Below the camera window of a robot's head, a painted cover closes the lower part on the window's side and must come off to reach the neck drive, which is 55 mm across and turns with the head. From that drive's axis and upper face (window toward −x, z up), a sheet-metal frame offers one M3 thread on its face at x −34, z 16; a fixed collar above ends at z 42, where its outside is at about x −55 and y ±61, and the head's other shell begins at x 9.2. The cover must end above z −61, where the neck's bracket turns beneath it; it carries only its own weight and knocks, and 20 are needed a year.

One thread is available, so the neighbours have to keep the cover from turning. Its upper edge follows the collar and its side edges follow the other shell, each with a gap of 0.2 mm. A single M3 screw then only has to pull it in.

That screw goes through a 12 mm boss which reaches from the skin to the frame. The head is sunk deep in a 6 mm bore, with 3 mm of resin under it, so a long key reaches it from outside.

The skin is 2.5 mm thick and narrows downward, from about 61 mm to 35 mm half-width, round the drive. It ends at z −53, 8 mm clear of the limit, and is open at the bottom for the neck.

The surface curves both ways and only twenty are made, so it is printed in tough resin, sanded and painted.

The part in FreeCAD (millimetres):

```python
"""Nape shell. Heights here count from the floor under the robot: the neck drive's upper face is at z 1523, its axis at x 0, y 0."""

import math
import FreeCAD as App
import Part
from FreeCAD import Vector

WALL = 2.5
FRAME_X = -31
FRAME_T = 3
NAPE_SCREW_Z = 1539
NAPE = [(1470, -40, 58, 35, 2.2), (1490, -47, 67, 43, 2.2), (1530, -52, 72, 54, 2.2), (1585, -56, 76, 65, 2.2)]
CROWN = (-12, 9)
NAPE_Z = 1565
CLEAR = {2: 2.4, 2.5: 2.9, 3: 3.4, 4: 4.5, 5: 5.5, 6: 6.6, 8: 9}


def polar(r, angle):
    return r * math.cos(math.radians(angle)), r * math.sin(math.radians(angle))


def zone(x=(-600, 600), y=(-600, 600), z=(-600, 1800)):
    return Part.makeBox(x[1] - x[0], y[1] - y[0], z[1] - z[0], Vector(x[0], y[0], z[0]))


def even(rows, count=16):
    """Rows at even steps, on curves that pass through the given ones and never overshoot them."""
    steps = [math.hypot(b[0] - a[0], max(abs(v - u) for u, v in zip(a[1:4], b[1:4]))) for a, b in zip(rows, rows[1:])]
    rates = [[(v - u) / h for u, v in zip(a, b)] for a, b, h in zip(rows, rows[1:], steps)]
    slopes = [rates[0], *([2 * p * q / (p + q) if p * q > 0 else 0 for p, q in zip(a, b)] for a, b in zip(rates, rates[1:])), rates[-1]]
    for i in range(count):
        s, k = i * sum(steps) / (count - 1), 0
        while k < len(steps) - 1 and s > steps[k]:
            s, k = s - steps[k], k + 1
        t, h = s / steps[k], steps[k]
        yield [(1 + 2 * t) * (1 - t) ** 2 * a + t * (1 - t) ** 2 * h * p + t * t * (3 - 2 * t) * b + t * t * (t - 1) * h * q for a, b, p, q in zip(rows[k], rows[k + 1], slopes[k], slopes[k + 1])]


def skin(rows, wall=0):
    """A smooth body along z through rows; with a wall, the room inside it, which runs past each end."""
    rows = list(even(rows))
    if wall:
        near = [(rows[max(k - 1, 0)], rows[min(k + 1, len(rows) - 1)]) for k in range(len(rows))]
        rows = [[r[0], *(r[i] + way * wall * math.hypot(1, (b[i] - a[i]) / (b[0] - a[0])) for i, way in ((1, 1), (2, -1), (3, -1))), r[4]] for r, (a, b) in zip(rows, near)]
        for end, inner, way in ((0, 1, 1), (-1, -2, -1)):
            t = way * -0.5 / (rows[inner][0] - rows[end][0])
            rows[end] = [u + t * (v - u) for u, v in zip(rows[end], rows[inner])]
    wires = []
    for z, x0, x1, half, n in rows:
        points = []
        for k in range(24):
            c, s = polar(1, 37.5 + 15 * k)
            r = (abs(c) ** n + abs(s) ** n) ** (-1 / n)
            points.append(Vector((x0 + x1) / 2 + r * c * (x1 - x0) / 2, r * s * half, z))
        curve = Part.BSplineCurve()
        curve.interpolate(Points=points, PeriodicFlag=True, Parameters=[float(k) for k in range(25)])
        wires.append(Part.Wire([curve.toShape()]))
    return Part.makeLoft(wires, True, False, False, 8)


boss = Vector(FRAME_X - FRAME_T, 0, NAPE_SCREW_Z)
back = Vector(-1, 0, 0)

nape = skin(NAPE).cut(skin(NAPE, WALL))
nape = nape.common(zone(x=(-100, CROWN[1]), z=(1400, NAPE_Z - 0.2)))
nape = nape.fuse(Part.makeCylinder(6, 40, boss, back).common(skin(NAPE, 1))).removeSplitter()
nape = nape.cut(Part.makeCylinder(CLEAR[3] / 2, 40, boss, back))
nape = nape.cut(Part.makeCylinder(6 / 2, 37, boss + back * 3, back))

result = nape
Part.show(result)
```
